- Watertight base of a 7 kg robotic mower; 30,000 a year. Wet grass, fertiliser, IP44.
- Datum: ground under the drive axle's middle; x sideways, y rearward, z up, mm.
- Wheel drives: axis y 0, z 92; faces x ±120; 48 spigot; screws on a 44 square. Each wheel: 235 N, 4 N m.
- Lid: z 128, around a 212 × 394 plan from y −126; 4 mm sponge cord; 4.2 screws at x ±117, y −85, −42, 42, 130, 215; (±55, −137); (±40, 279).
- Cutter cup: y 120, 62 across, three 3.4 ribs to radius 35; slides 30, mustn't turn. Blades sweep 160, 20 to 50 high; shield them.
- Rubber bellows seal the cup to the floor's underside, z 92; their clamp ring has six 3.5 screws at radius 56, the first 30° from x.
- Caster: two 608 bearings, y 293, outer faces z 100 and 128.
- Battery from below: 93 × 67 × 19, y −63. Socket: 15 × 9 hole at (0, −81). Cover with gasket, z 45: 3.5 screws at (±60, −88), (±60, −38), (0, −108), (0, −18).
- Main board z 116.5: screws (±34, −54), (±58, 46). Loop board z 81: (±28, −95).
- Charging contacts: screws (±84, −103), (±84, −49); rubber plugs for their leads in 7 mm holes at (±84, −76).
- Shell over the base: hem z 28; its tail, y 367, is the carrying handle.

The base must hold four mechanisms in line and stay dry, so I make it one moulding. PP-GF30 is stiff and doesn't swell in wet grass. The general wall is 3 mm.

The floor lies at z 45 round the motors and battery, then steps up to 92 behind y 32 to make room for the disc. The battery bay is a pocket from below, so the pack can be changed without taking off the lid.

The rim's groove is 5.5 × 2.8 mm and squeezes the 4 mm cord by 30%. All 14 screw bosses stand outside it, so their holes can't leak inward. A second wall shields those at the shallow part.

A 28 mm high well guides the cup, and three forks hold its ribs. Round the blades, a wall of radius 92 reaches down to z 17, 3 mm below the blades at the lowest cut. If it ended level with the shell's hem, at z 28, the lowest blades would run 8 mm below its edge and wouldn't be shielded. It leaves 17 mm over the ground, so its front ends are ramps that ride over bumps.

Crush ribs grip the caster's bearings. The mould parts at the rim, with a slide for each wheel drive's pad.

The model, in CadQuery:

```python
"""Lower chassis."""

import math
import cadquery as cq

WALL = 3
RIB = 2
DRAFT, FINE_DRAFT = 1, 0.6
BIG, MID, SMALL = (4.2, 3.3, 4.6, 9), (3.5, 2.7, 3.9, 7.5), (2.9, 2.25, 3.3, 6)
BLADES_LOW = 20  # the blades' underside at the lowest cut
TUB_HALF, TUB_FRONT, TUB_REAR, TUB_R = 106, -126, 268, 35
FLOOR_Z = 45
STEP_Y = 32
STEP_Z = 92
RIM_Z = 128
FLANGE_OUT = 7.5
FLANGE_T = 5.6
SEAL_OUT = 2.25
GROOVE_W = 5.5
GROOVE_H = 2.8
RIM_OUT, RIM_BOSS, APRON_OUT = 11, 16, 21.5
LOCATING_Y = 42
RIM_SCREWS = [(TUB_HALF + RIM_OUT, y) for y in (-85, -42, LOCATING_Y, 130, 215)] + [(55, TUB_FRONT - RIM_OUT), (40, TUB_REAR + RIM_OUT)]
TAIL_HALF, TAIL_REAR, TAIL_DEPTH = 56, 315, 16
GUARD_R, GUARD_Z, GUARD_RAMP = 92, BLADES_LOW - 3, 30
FORK_X, FORK_Y, LOOM_Z = 48, (170, 86), 112.5
BAY_HALF, BAY_FRONT, BAY_REAR, BAY_Z = 50, -98, -28, 70
BAY_Y = (BAY_FRONT + BAY_REAR) / 2
BAY_HOLES = [(x, y) for x in (60, -60) for y in (25, -25)] + [(0, 45), (0, -45)]
BAY_SCREWS = [(x, BAY_Y + y) for x, y in BAY_HOLES]
BAY_WINDOW = (0, -81)
SOCKET_HOLE = (15, 9)
CELL_D, CELL_L, CELLS, SLEEVE = 18.4, 65, 5, 0.3
PACK_W = CELLS * CELL_D + 2 * SLEEVE
CONTACT_X = 84
CONTACT_Y = -76
CONTACT_PITCH = 54
LEAD_PLUG_HOLE = 7
AXLE_Z = 92
PAD_X = 120
PAD_BORE = 48
MOUNT_PITCH = 44
BEARING_608 = (8, 12.5, 22, 7)
CUT_Y = 120
CUP_R = 31
GUIDE_R, GUIDE_Z, CLAMP_R, CUP_RIB_W = 37, 120, 56, 3.4
RIB_ANGLES = (0, 120, 240)
CASTER_Y = 293
TOWER_Z = 100
MAIN = dict(size=(156, 120), at=(0, -4, 116.5), holes=[(34, -50), (-34, -50), (58, 50), (-58, 50)],
            front=dict(battery=0, charge=19, loop=-19, lift_front=49),
            top=dict(left=(32, 52), blade=(0, 52), right=(-32, 52), stop=(46, 12), lift_rear=(-46, 12), panel=(0, -20)))
LOOP = dict(size=(140, 28), at=(0, -104, 81), holes=[(28, 9), (-28, 9)], socket=(-14, 5))


def lean(height, angle=DRAFT):
    return abs(height) * math.tan(math.radians(angle))


def both(places):
    """The places and their mirror images."""
    return [(side * x, *rest) for x, *rest in places for side in (1, -1)]


def polar(radius, angle):
    return radius * math.cos(math.radians(angle)), radius * math.sin(math.radians(angle))


def peg(places, d, tip, root, angle=FINE_DRAFT):
    """Round bosses or holes along z: d across at the tip, growing toward the root."""
    wide, low = d / 2 + lean(root - tip, angle), min(tip, root)
    bottom, top = (wide, d / 2) if root < tip else (d / 2, wide)
    cone = cq.Solid.makeCone(bottom, top, abs(tip - root))
    return cq.Workplane("XY", origin=(0, 0, low)).pushPoints(places).eachpoint(lambda at: cone.moved(at), True)


def bore(places, d, z0, z1):
    """Seats and pin holes, which have no draft."""
    return cq.Workplane("XY", origin=(0, 0, z0)).pushPoints(places).circle(d / 2).extrude(z1 - z0)


def bearing_seat(at, d, floor, mouth):
    """A drafted pocket with six crush ribs, which have no draft and are 0.1 tight on the ring."""
    length = math.copysign(5.5, mouth - floor)
    ring = cq.Workplane("XY", origin=(0, 0, floor)).circle((d - 0.09) / 2).extrude(length)
    ribs = (
        cq.Workplane("XY", origin=(0, 0, floor))
        .polarArray(d / 2, 0, 360, 6)
        .rect(2, 1.2)
        .extrude(length)
        .cut(ring)
    )
    return peg([(0, 0)], d + 0.1, floor, mouth, DRAFT).cut(ribs).translate((*at, 0))


def rounded(w, h, r):
    section = cq.Sketch().rect(w, h)
    return section.vertices().fillet(r) if r else section


def pad(x0, x1, y0, y1, r, tip, root, angle=DRAFT):
    """A block or pocket with corners of radius r: these sizes at the tip, growing toward the root."""
    w, h, more = abs(x1 - x0), abs(y1 - y0), lean(root - tip, angle)
    plane = cq.Workplane("XY", origin=((x0 + x1) / 2, (y0 + y1) / 2, tip))
    section = rounded(w, h, r)
    if not angle:
        return plane.placeSketch(section).extrude(root - tip)
    grown = rounded(w + 2 * more, h + 2 * more, r + more if r else 0)
    return plane.placeSketch(section, grown.moved(cq.Location(cq.Vector(0, 0, root - tip)))).loft(ruled=True)


def block(at, width, length, z0, z1):
    """A block or window about that place, without draft."""
    return pad(at[0] - width / 2, at[0] + width / 2, at[1] - length / 2, at[1] + length / 2, 0, z0, z1, 0)


def tub_plan(out, tip, root, angle):
    """The chassis in plan, grown by out."""
    return pad(-TUB_HALF - out, TUB_HALF + out, TUB_FRONT - out, TUB_REAR + out, TUB_R + out, tip, root, angle)


def tub_body(wall):
    """The tub less a wall: deep round the motors and the battery, shallow over the disc."""
    return (
        tub_plan(-wall, RIM_Z, FLOOR_Z + wall, -DRAFT)
        .cut(pad(-130, 130, STEP_Y - wall, 300, 0, STEP_Z + wall, FLOOR_Z))
        .faces("<Z")
        .edges()
        .fillet(5 - wall)
    )


def board_holes(board):
    return [(board["at"][0] + x, board["at"][1] + y) for x, y in board["holes"]]


def round_cutter(radius, angles):
    return [(x, CUT_Y + y) for x, y in (polar(radius, a) for a in angles)]


def square(pitch):
    return [(x * pitch / 2, y * pitch / 2) for x in (1, -1) for y in (1, -1)]


def axle(side):
    """The frame of a wheel's drive: z runs outward along the axle."""
    return cq.Location(cq.Plane(origin=(0, 0, AXLE_Z), xDir=(0, side, 0), normal=(side, 0, 0)))


def motor_pad(side):
    root = TUB_HALF - 2
    boss = (
        peg([(0, 0)], PAD_BORE + 6, PAD_X, root)
        .union(peg(square(MOUNT_PITCH), BIG[3] + 0.6, PAD_X, root))
        .cut(bore(square(MOUNT_PITCH), BIG[1], TUB_HALF + 1, PAD_X))
    )
    return cq.Workplane(obj=boss.val().moved(axle(side)))


def motor_hole(side):
    hole = peg([(0, 0)], PAD_BORE + 0.2, TUB_HALF - 6, PAD_X)
    return cq.Workplane(obj=hole.val().moved(axle(side)))


def tail_frame():
    """The bracket of the caster's tower. It ends short of the fingers that carry the mower by its shell."""
    low = RIM_Z - TAIL_DEPTH
    frame = pad(-TAIL_HALF, TAIL_HALF, TUB_REAR - 30, TAIL_REAR, 18, RIM_Z, low, -DRAFT).cut(
        pad(-TAIL_HALF + WALL, TAIL_HALF - WALL, TUB_REAR - 40, TAIL_REAR - WALL, 15, RIM_Z - WALL, low, FINE_DRAFT)
    )
    for x in (-9, 9):
        frame = frame.union(pad(x - 1, x + 1, TUB_REAR - 10, CASTER_Y - 6, 0, TOWER_Z + 2, RIM_Z - 1, FINE_DRAFT))
    return (
        frame.union(pad(-1, 1, CASTER_Y + 10, TAIL_REAR - 1.5, 0, low + 2, RIM_Z - 1, FINE_DRAFT))
        .union(peg([(0, CASTER_Y)], 28, TOWER_Z, RIM_Z - 1))
        .cut(pad(-80, 80, 200, TUB_REAR - 2, 0, TOWER_Z, RIM_Z, 0))
    )


def apron():
    """The second wall round the shallow part, which shields the rim's bosses."""
    return (
        tub_plan(APRON_OUT, RIM_Z, STEP_Z, -DRAFT)
        .cut(tub_plan(APRON_OUT - WALL - 0.4, RIM_Z - WALL, STEP_Z, FINE_DRAFT))
        .cut(pad(-140, 140, -160, STEP_Y + 3, 0, STEP_Z, RIM_Z, -FINE_DRAFT))
        .cut(pad(-TAIL_HALF + 2, TAIL_HALF - 2, 200, 320, 0, RIM_Z, STEP_Z, FINE_DRAFT))
    )


def guard():
    """The wall round the disc. It reaches below the lowest blades, and its front ends are ramps that ride over the ground."""
    front = (
        cq.Workplane("YZ")
        .polyline([(-120, GUARD_Z), (STEP_Y + GUARD_RAMP, GUARD_Z), (STEP_Y - 2, FLOOR_Z + WALL), (STEP_Y - 2, STEP_Z + 1), (-120, STEP_Z + 1)])
        .close()
        .extrude(130, both=True)
    )
    return (
        pad(-GUARD_R - RIB, GUARD_R + RIB, -100, CUT_Y + GUARD_R + RIB, GUARD_R + RIB - 1, GUARD_Z, STEP_Z + 1, FINE_DRAFT)
        .cut(pad(-GUARD_R, GUARD_R, -110, CUT_Y + GUARD_R, GUARD_R - 1, GUARD_Z, STEP_Z + 1, -DRAFT))
        .cut(front)
    )


def cutter_guide():
    """The well in which the motor cup slides, with its ribs to the floor."""
    floor = STEP_Z + 1
    guide = peg([(0, 0)], 2 * GUIDE_R + 5.6, GUIDE_Z, floor)
    rib = pad(GUIDE_R + 1, 70, -0.9, 0.9, 0, STEP_Z + 12, floor, FINE_DRAFT)
    for angle in range(0, 360, 60):
        guide = guide.union(rib.rotate((0, 0, 0), (0, 0, 1), angle))
    return guide.translate((0, CUT_Y, 0))


def guide_bore():
    room = peg([(0, 0)], 2 * GUIDE_R, STEP_Z, GUIDE_Z)
    for side in (1, -1):
        fork = pad(CUP_R + 0.8, GUIDE_R + 1, side * (CUP_RIB_W / 2 + 0.05), side * 3.6, 0, GUIDE_Z, STEP_Z, FINE_DRAFT)
        for angle in RIB_ANGLES:
            room = room.cut(fork.rotate((0, 0, 0), (0, 0, 1), angle))
    room = room.union(pad(-6, 6, -GUIDE_R - 4, -GUIDE_R + 4, 0, STEP_Z, GUIDE_Z))  # the way of the motor's lead
    return room.translate((0, CUT_Y, 0))


CLAMP_SCREWS = round_cutter(CLAMP_R, range(30, 360, 60))
CONTACT_SCREWS = both([(CONTACT_X, CONTACT_Y + side * CONTACT_PITCH / 2) for side in (1, -1)])
LEAD_PLUGS = both([(CONTACT_X, CONTACT_Y)])  # each lies in the hollow of its contact, which shields plug and lead

floor, step, roof = FLOOR_Z + WALL, STEP_Z + WALL, BAY_Z + WALL
main, board_z, tower = board_holes(MAIN), MAIN["at"][2], [(0, CASTER_Y)]

tub = (
    tub_body(0)
    .union(tub_plan(FLANGE_OUT, RIM_Z, RIM_Z - FLANGE_T, -DRAFT))
    .union(tail_frame())
    .union(apron())
    .union(guard())
    .union(motor_pad(1))
    .union(motor_pad(-1))
)

# rim bosses, each tied to the wall
tub = tub.union(peg(both(RIM_SCREWS), BIG[3] - 0.4, RIM_Z - RIM_BOSS, RIM_Z))
ties = cq.Workplane("XY")
for x, y in both(RIM_SCREWS):
    if abs(x) > TUB_HALF:
        ties = ties.union(pad(math.copysign(TUB_HALF - 1.5, x), x, y - 0.9, y + 0.9, 0, RIM_Z - 15, RIM_Z - 4, FINE_DRAFT))
    else:
        ties = ties.union(pad(x - 0.9, x + 0.9, y - math.copysign(RIM_OUT + 1.5, y), y, 0, RIM_Z - 15, RIM_Z - 4, FINE_DRAFT))
tub = tub.union(ties).cut(tub_body(WALL))

# the seal's groove
groove = tub_plan(SEAL_OUT + GROOVE_W / 2, RIM_Z - GROOVE_H, RIM_Z, 0).cut(
    tub_plan(SEAL_OUT - GROOVE_W / 2, RIM_Z - GROOVE_H, RIM_Z, 0)
)
tub = tub.cut(groove)

# battery bay, cutter guide, and the bosses of boards, covers and contacts
fittings = (
    pad(-BAY_HALF - WALL, BAY_HALF + WALL, BAY_FRONT - WALL, BAY_REAR + WALL, 7, roof, floor - 1)
    .union(peg(BAY_SCREWS + CONTACT_SCREWS, MID[3] - 0.5, FLOOR_Z + 13, floor - 1))
    .union(peg(board_holes(LOOP), SMALL[3], LOOP["at"][2], roof - 1))
    .union(peg(main[:2], 12, board_z - 11, roof - 1, 2))
    .union(peg(main[2:], 12, board_z - 11, step - 1, 2))
    .union(peg(main, SMALL[3], board_z, board_z - 12))
    .union(cutter_guide())
    .union(peg(CLAMP_SCREWS, MID[3] - 0.5, STEP_Z + 13, step - 1))
)
for x in (-70, -25, 25, 70):
    fittings = fittings.union(
        pad(x - 0.9, x + 0.9, BAY_REAR + 2 if abs(x) < BAY_HALF else -12, STEP_Y - 2, 0, floor + 9, floor - 1, FINE_DRAFT)
    )
for y in (186, 212):
    fittings = fittings.union(pad(-TUB_HALF + 2, TUB_HALF - 2, y - 0.9, y + 0.9, 0, step + 9, step - 1, FINE_DRAFT))
for x, y in both([(FORK_X, y) for y in FORK_Y]):  # forks that keep the rear leads away from the cutting unit
    fittings = fittings.union(pad(x - 7.5, x + 7.5, y - 0.9, y + 0.9, 0, LOOM_Z - 2, step - 1, FINE_DRAFT))
    for side in (1, -1):
        fittings = fittings.union(
            pad(x + side * 4.4, x + side * 7, y - 0.8, y + 0.8, 0, LOOM_Z + 7, LOOM_Z - 3, FINE_DRAFT)
        )
tub = tub.union(fittings)

bay = pad(-BAY_HALF, BAY_HALF, BAY_FRONT, BAY_REAR, 4, BAY_Z, FLOOR_Z)
for side in (1, -1):  # ribs that locate the pack
    bay = bay.cut(pad(side * 25 - 0.9, side * 25 + 0.9, BAY_Y + CELL_L / 2 + 0.3, BAY_REAR + 1, 0, floor, BAY_Z + 1, FINE_DRAFT))
    for y in (BAY_Y - 18, BAY_Y + 18):
        bay = bay.cut(pad(side * (PACK_W / 2 + 0.3), side * (BAY_HALF + 1), y - 0.9, y + 0.9, 0, floor, BAY_Z + 1, FINE_DRAFT))

_, _, outside, width = BEARING_608
hollows = (
    bay.union(block(BAY_WINDOW, *SOCKET_HOLE, roof, BAY_Z - 1))
    .union(peg(main[:2], 7, board_z - 13.5, BAY_Z - 1, 2))
    .union(peg(main[2:], 7, board_z - 13.5, STEP_Z, 2))
    .union(guide_bore())
    .union(motor_hole(1))
    .union(motor_hole(-1))
    .union(peg(both(RIM_SCREWS), BIG[1] - 0.2, RIM_Z - RIM_BOSS, RIM_Z))
    .union(bore(BAY_SCREWS + CONTACT_SCREWS, MID[1], FLOOR_Z, FLOOR_Z + 10.5))
    .union(bore(CLAMP_SCREWS, MID[1], STEP_Z, STEP_Z + 10.5))
    .union(bore(board_holes(LOOP), SMALL[1], LOOP["at"][2] - 8.7, LOOP["at"][2]))
    .union(bore(main, SMALL[1], board_z - 10, board_z))
    .union(bore(LEAD_PLUGS, LEAD_PLUG_HOLE, FLOOR_Z, floor))
    # seats of two 608 bearings
    .union(peg(tower, outside - 3, TOWER_Z + width, RIM_Z - width))
    .union(bearing_seat(*tower, outside, TOWER_Z + width, TOWER_Z))
    .union(bearing_seat(*tower, outside, RIM_Z - width, RIM_Z))
)

result = tub.cut(hollows)
```
